Behind this cover sit two servo drives, which staff must be able to take out through the wall of the simulator's central well. The wall is vertical, 2.28 mm steel, and one stands on each side of the machine as a mirror image.

Take the wall's upper corner as datum, x along its top and y upward, in mm. The service opening has corners at (66, -18), (334, -18), (334, -140) and (124, -140). M4 nuts sit at (50, -23), (350, -23), (350, -135) and (108, -135). The flat part of the wall ends at y = -153.7, where a foot bends out.

The cover closes the opening against fingers and dropped objects, and has to be earthed through its screws. It carries no load. Edges must be safe to handle, and our tumbler stops at 300 mm. We build 100 machines a year, so 200 covers; I'd like one part number for both sides.

One part number for both sides decides the form: a flat plate with plain through holes can simply be turned over for the mirrored wall. Countersinks or a folded lip would give it a hand.

It is laser cut from 1.52 mm DC01. The outline has corners at (27, -10), (364, -10), (364, -148) and (98, -148), each rounded to 5 mm. That laps the opening by 8 mm above and below, and by 30 mm at the square end. It stops 5.7 mm above the wall's bend, so the plate lies flat. The sloping end follows the opening and keeps its two screws about 15 mm from the edge.

Four 4.5 mm holes take the M4 screws, whose seats are left bare to earth the cover.

The plate is about 334 mm long, beyond the tumbler, so both edges of the outline get a 0.3 mm break, brushed before coating.

The model, in build123d:

```python
"""Rear well cover."""

import math
from functools import cache
from build123d import *

COVER = 1.52
PLATE = 4.76
CLEAR = {3: 3.4, 4: 4.5, 5: 5.5, 6: 6.6, 8: 9}
EDGE_BREAK, SMALL_HOLE = 0.3, 6  # on sheet pieces too large to tumble; smaller holes stay square for clinch nuts, studs and small screws
CORNER_RELIEF = 1.5
REAR_COVER = [(27, -10), (364, -10), (364, -148), (98, -148)]
REAR_SCREWS = [(50, -23), (350, -23), (350, -135), (108, -135)]
COVER_CORNER = 5
X, Y, Z = Vector(1, 0, 0), Vector(0, 1, 0), Vector(0, 0, 1)
UP = (Align.CENTER, Align.CENTER, Align.MIN)


def frame(point, z=Z, x=None):
    """A plane at a point, with its x axis as near to x as z allows."""
    z = Vector(z).normalized()
    x = Vector(x) if x is not None else (X if abs(z.X) < 0.9 else Y)
    return Plane(Vector(point), x_dir=x - z * x.dot(z), z_dir=z)


def spot(plane, x=0.0, y=0.0, z=0.0):
    return plane.origin + plane.x_dir * x + plane.y_dir * y + plane.z_dir * z


def shifted(plane, x=0.0, y=0.0, z=0.0):
    return frame(spot(plane, x, y, z), plane.z_dir, plane.x_dir)


def outline(points, corner=0.0):
    """A polygon; a point may carry its own corner radius as a third number."""
    points = [tuple(p) for p in points]
    turning = sum(a[0] * b[1] - a[1] * b[0] for a, b in zip(points, points[1:] + points[:1]))
    with BuildSketch() as shape:
        Polygon(*[p[:2] for p in (points if turning > 0 else points[::-1])], align=None)
        for p in points:
            if radius := (p[2] if len(p) > 2 else corner):
                fillet(shape.vertices().sort_by_distance((*p[:2], 0))[0], radius)
    return shape.sketch


def rod(d, start, end, on=Plane.XY, points=((0, 0),), mode=Mode.ADD):
    """Round features along a plane's z."""
    with Locations(*[shifted(on, x, y, min(start, end)) for x, y in points]):
        Cylinder(d / 2, abs(end - start), align=UP, mode=mode)


def bore(d, start, end, on=Plane.XY, points=((0, 0),)):
    rod(d, start, end, on, points, Mode.SUBTRACT)


def break_edges(sheet):
    """Breaks the outline, windows, slots and larger holes of a sheet piece on both faces, as brushing does before the coat."""
    skins = [f for f in sheet.faces().filter_by(GeomType.PLANE) if f.area > PLATE * f.outer_wire().length]
    folds = {e for f in sheet.faces().filter_by(GeomType.CYLINDER) for e in f.edges().filter_by(GeomType.LINE)}
    reliefs = {e for f in skins for e in f.outer_wire().edges().filter_by(GeomType.LINE) if e.length < 2 * CORNER_RELIEF}
    chamfer([e for f in skins for w in f.wires() if w.length > math.pi * SMALL_HOLE for e in w.edges() if e not in folds and e not in reliefs], EDGE_BREAK)


def cover_plate(points, screws):
    extrude(outline(points, COVER_CORNER), COVER)
    bore(CLEAR[4], 0, COVER, points=screws)


@cache
def make_rear_well_cover(brushed=True):
    with BuildPart() as cover:
        cover_plate(REAR_COVER, REAR_SCREWS)
        if brushed:
            break_edges(cover.part)
    return cover.part


result = make_rear_well_cover()
```
